In front of a robot's camera bay stands a guard of round bar. Between the front edge of each bay wall and the guard's upright there is a slot 23 mm wide, where a cable or debris can wedge at the height of the camera's shelf. A small piece on each wall is to narrow it.

Datum: the wall's front edge and the shelf's top.
- Wall: 3 mm steel, upright, running back from its front edge; the shelf joins it at right angles.
- Narrow the slot to 15 mm or less over the lowest 25 mm, but leave at least 10 mm, so that the guard can be fitted afterwards.
- It sits on the wall's inner face, beside the camera. The camera's base comes no nearer than 60 mm.
- A sideways push of 100 N at its tip must not bend it.
- Fingers clean the lens here.
- 120 a year, for left and right walls.

A flat tab is enough: 30 mm long, 40 mm high and 3 mm thick, laser-cut from S235 like the wall that it is welded to.

It overlaps the wall by 20 mm, which gives room for the seam, and stands 10 mm out in front. That leaves 13 mm to the guard, inside the range asked for. The front top corner has a 12 mm radius, so a cable that slides down is turned aside. Below that radius the tab keeps its full reach over 28 mm.

With 100 N at the tip it bends with 1 N m. Over those 28 mm the modulus is 28 × 3²/6 = 42 mm³ and the stress 24 MPa, so no fold or rib is needed.

The rear top corner has a 4 mm radius, and the tumbler takes the sharpness off the cut edges. As the tab is flat, turning it over makes the other hand.

CAD program (CadQuery, mm):

```python
"""Shelf ear. x points forward and z up; the wall's front edge is at x = 521, the shelf's top at z = 640, and y = 0 is the middle of the tab's thickness."""

import cadquery as cq

SHEET_T = 3
HOOD_X1 = 521
SHELF_Z = 640
SHELF_EAR_L, SHELF_EAR_H, SHELF_EAR_OUT = 30, 40, 10

front, top = HOOD_X1 + SHELF_EAR_OUT, SHELF_Z + SHELF_EAR_H
ear = (
    cq.Workplane("XZ")
    .moveTo(front - SHELF_EAR_L / 2, SHELF_Z + SHELF_EAR_H / 2)
    .rect(SHELF_EAR_L, SHELF_EAR_H)
    .extrude(SHEET_T / 2, both=True)
    .edges("|Y and >X and >Z").fillet(12)
    .edges("|Y and <X and >Z").fillet(4)
)

result = ear
```
